- Hinges the two inner legs of a laboratory jack to its folded base. One per jack, 2,000 a year.
- Datum: the jack's centreline, with the axle square across it. Each side, outward: a leg at 69.75 to 74.75 mm, a loose spacer at 74.9 to 97.5 mm, and the base's flange at 98 to 100 mm. All have 5.1 mm holes.
- It goes in last, pushed through from one side with everything else in place, and must then stay put for life.
- It may stand no more than 1 mm outside either flange, with no sharp end.
- Between the legs, a crossbar comes within 6.4 mm of its axis when the jack is closed.
- Load: 78 N down from each leg; the legs swing through 57°.
- Spills, water and ethanol.

A head or nut outside the flange would stand out too far, and a clip needs a groove and another part. I hold the axle from inside instead. It is plain 5 mm cold-drawn 304 rod, sawn to 200.5 mm and chamfered 0.5 mm, so only half of each chamfer shows outside the flanges when it is centred.

Once it is through and centred on the legs, wherever they stand between the flanges, a hand tool pinches the rod just inside each leg and raises two ears from its own metal. They span 7 mm, too wide for the 5.1 mm hole, and are 3 mm long. Each pair stops the axle one way. They reach 3.5 mm from the axis, well clear of the crossbar. 304 is ductile enough to be pinched cold.

The side play sets the length. The legs and spacers have 0.65 mm of it in the base and take the axle with them, so an end of a 201 mm axle could stand 1.15 mm outside a bare flange, 0.15 mm too far. Paint 0.08 mm thick on both faces of the flange would just make that up, but leave nothing for the saw. Sawn to 200.5 mm, the axle stands out 0.9 mm at most, and its other end still bears in the flange. That leaves 0.1 mm for the saw and the centring at a bare flange, and 0.26 mm at a painted one.

Each leg's 78 N acts about 27 mm inside the flange. On a 5 mm rod (12.3 mm³) that is 170 MPa, and it stays under 200 MPa at the pinched ears, against a yield of about 400 MPa.

The part in build123d (millimetres):

```python
"""Base pivot axle."""

from build123d import *

PLATE = 200
SHOULDER_Y = 68.5
WASHER_T = 1.2
PLAY = 0.05  # between a leg and the washer inside it, on the rod where the legs cross
INNER_Y = SHOULDER_Y + WASHER_T + PLAY
CHAMFER = 0.5
AXLE_D = 5
PIVOT_AXLE = PLATE + 0.5  # with the legs' side play, an end stands at most 0.9 outside its flange
EAR_SPAN, EAR_T, EAR_LENGTH = 7, 1.2, 3
EAR_CORE = 3.4  # what the pinching dies leave between them


def axle_blank(length):
    with BuildPart() as blank:
        Cylinder(AXLE_D / 2, length)
        chamfer(blank.edges().filter_by(GeomType.CIRCLE), CHAMFER)
    return blank.part


length = PIVOT_AXLE
arm_y = INNER_Y

with BuildPart() as axle:
    add(axle_blank(length))
    with Locations((0, 0, EAR_LENGTH / 2 - arm_y), (0, 0, arm_y - EAR_LENGTH / 2)):
        with GridLocations(0, EAR_CORE + AXLE_D, 1, 2):
            Box(AXLE_D, AXLE_D, EAR_LENGTH, mode=Mode.SUBTRACT)
        Box(EAR_T, EAR_SPAN, EAR_LENGTH)

result = axle.part
```
